- Job: joins the turning waist spindle of a humanoid robot to the foot plate of its upper body.
- Spindle (steel): a 58 mm collar with a flat shoulder; above it a 50 mm spigot, 11 mm long. A 44 mm pilot above that centres the foot plate.
- Foot plate: 140 mm across, 6 mm thick, with 9 mm holes for six M8 screws from above on a 115 mm circle, the first at 30°. It has five 22 mm openings on a 95 mm circle, at 60° to 300°, to be kept open.
- The mating face must be square to the spindle's bearing seats.
- Load: about 30 kg of body, 36 N m of twist, and a 75 N pull about 195 mm above the face.
- Indoors, dry. 5 a year.

The flange has to carry twist and tilt into the spindle and give the body a true seat. I cut it from 12 mm S235 by laser and weld it to the collar, since turning spindle and flange from one piece would mean 140 mm bar for a 58 mm shaft.

The 50.2 mm hole drops over the spigot and the plate rests on the shoulder. At 12 mm it stands 1 mm above the spigot's end, so the whole face can be skimmed square after welding has pulled it.

Six M8 threads go straight into the plate. With the 6 mm foot, an M8 x 16 screw engages 10 mm. At 36 N m each screw carries 36 / (6 × 0.0575) = 104 N in shear, which friction under the heads easily takes. The outside is 140 mm, like the foot, and leaves 8.5 mm beyond the threads. Five 22 mm windows match the foot's openings and take out about 0.18 kg. They leave 7.5 mm of metal round the collar for the weld.

The part in build123d (millimetres):

```python
"""Spindle flange."""

import math
from functools import cache
from build123d import *

Z = Vector(0, 0, 1)
SPINDLE_D = 50
FLANGE_D = 140
FLANGE_T = 12
FLANGE_SCREWS = (57.5, range(30, 390, 60))
FLANGE_WINDOWS = (22, 47.5, range(60, 360, 60))  # between its screws, but none at 0°: diameter, radius, angles


def polar(r, angle, about=(0, 0)):
    return (about[0] + r * math.cos(math.radians(angle)), about[1] + r * math.sin(math.radians(angle)))


def ring_of(r, angles):
    return [polar(r, a) for a in angles]


def disc(d, at=(0, 0)):
    return Face(Wire.make_circle(d / 2, Plane(origin=(*at, 0))))


def pierced(face, holes=(), windows=()):
    """The face less round holes (x, y, d) and other windows."""
    cuts = [*(disc(d, (x, y)) for x, y, d in holes), *windows]
    return face.cut(*cuts).faces()[0] if cuts else face


def sized(points, d):
    return [(x, y, d) for x, y in points]


def plate(face, t, holes=(), windows=()):
    """Flat plate lying on z = 0."""
    with BuildPart() as part:
        extrude(pierced(face, holes, windows), amount=t, dir=Z)
    return part.part


@cache
def make_spindle_flange():
    """It is welded to the spindle's collar, and faced afterwards."""
    return plate(disc(FLANGE_D), FLANGE_T, [(0, 0, SPINDLE_D + 0.2), *sized(ring_of(*FLANGE_SCREWS), 8), *sized(ring_of(*FLANGE_WINDOWS[1:]), FLANGE_WINDOWS[0])])


result = make_spindle_flange()
```
